- Job: closes the front of a round dashboard gauge for good, holds its glass and keeps splashes out.
- Datum: underside of the case's front lip, heights towards the driver.
- Case: wall Ø60; lip Ø62.6, 0.8 thick. A Ø63 flange, 0.4 thick, lies on the lip.
- Glass: Ø55, top face at 2.0. Rubber on it covers Ø48.6 to Ø57.4, is 1.3 thick when free and must be held at 1.0.
- The driver must see a Ø44 dial area.
- Behind, a rubber ring on the case wall seals against this part. The panel clamp's 400 N passes from the lip through it into that rubber.
- Room: Ø75, and up to 8 above the datum.
- Splashed and wiped, −20 to 70 °C.
- 50,000 a year.

It has to go over the lip and then never come off, so I draw it with a straight skirt and roll the skirt's end under the lip at assembly. That needs ductile sheet: brass C260, 0.4 mm, painted black before rolling.

The skirt is Ø64 outside and Ø63.2 inside, which clears the Ø63 flange by 0.1 a side. The rolled edge closes to Ø61.2 and holds 0.7 mm of lip all round. The clamp only squeezes it there: 400 N on 136 mm² is 3 MPa.

At the front the sheet turns down to a flat inner lip whose underside lies 3.0 above the datum. This holds the rubber at 1.0, a squeeze of 23%, on a band about 0.9 mm wide. The window is Ø48, so the Ø44 dial area stays in view. Between skirt and window the section rises to a rounded crest, about 3.5 mm above the glass, which keeps flat objects off it.

The model, in CadQuery:

```python
"""Bezel, as rolled shut. z = 0 is the underside of the rolled edge, 0.4 below the brief's datum."""

import math

import cadquery as cq

CASE_H = 33
CASE_T = 0.8
BEZEL_D, BEZEL_T, BEZEL_SKIRT, CREST_D, CREST_H, ROLLED_D = 64, 0.4, 2.3, 55.5, 6.5, 61.2
WINDOW_D = 48
LENS_T = 2
GASKET_SET = 1
SPACER_T = 0.4
SPACER_STEP = 2.2
FLOOR = 30
LIP = FLOOR + CASE_H
BEZEL_Z = LIP - CASE_T - BEZEL_T
LEDGE = LIP - SPACER_STEP + SPACER_T
LENS_Z = LEDGE + GASKET_SET
BEZEL_LIP = LENS_Z + LENS_T + GASKET_SET + BEZEL_T - BEZEL_Z
BEZEL = [(ROLLED_D / 2, 0), (BEZEL_D / 2, 0, 0.8), (BEZEL_D / 2, BEZEL_SKIRT, 1.5), (CREST_D / 2, CREST_H, 1.3),
         (WINDOW_D / 2 + 1.6, BEZEL_LIP, 0.8), (WINDOW_D / 2, BEZEL_LIP)]


def rounded_wall(corners, thickness):
    """Both sides of a sheet along the corners: end point, three points per bend, end point."""
    points = [cq.Vector(*c[:2]) for c in corners]
    runs = [(b - a).normalized() for a, b in zip(points, points[1:])]
    normals = [cq.Vector(-d.y, d.x) for d in runs]

    outer, across = [points[0]], [normals[0]]
    for i, corner in enumerate(corners[1:-1], start=1):
        p, r = points[i], corner[2]
        before, after = runs[i - 1], runs[i]
        half = before.getAngle(after) / 2
        setback = r * math.tan(half)
        outer += [
            p - before * setback,
            p - (before - after).normalized() * (r / math.cos(half) - r),
            p + after * setback,
        ]
        across += [normals[i - 1], (normals[i - 1] + normals[i]).normalized(), normals[i]]
    outer.append(points[-1])
    across.append(normals[-1])

    inner = [p + n * thickness for p, n in zip(outer, across)]
    return [(p.x, p.y) for p in outer], [(p.x, p.y) for p in inner]


def trace(profile, points):
    """Draw the straight runs and bends of one side of the sheet."""
    for i in range(1, len(points) - 1, 3):
        profile = profile.lineTo(*points[i]).threePointArc(points[i + 1], points[i + 2])
    return profile.lineTo(*points[-1])


outer, inner = rounded_wall(BEZEL, BEZEL_T)
inner.reverse()

profile = trace(cq.Workplane("XZ").moveTo(*outer[0]), outer)
profile = trace(profile.lineTo(*inner[0]), inner).close()

result = profile.revolve(360, (0, 0, 0), (0, 1, 0))
```
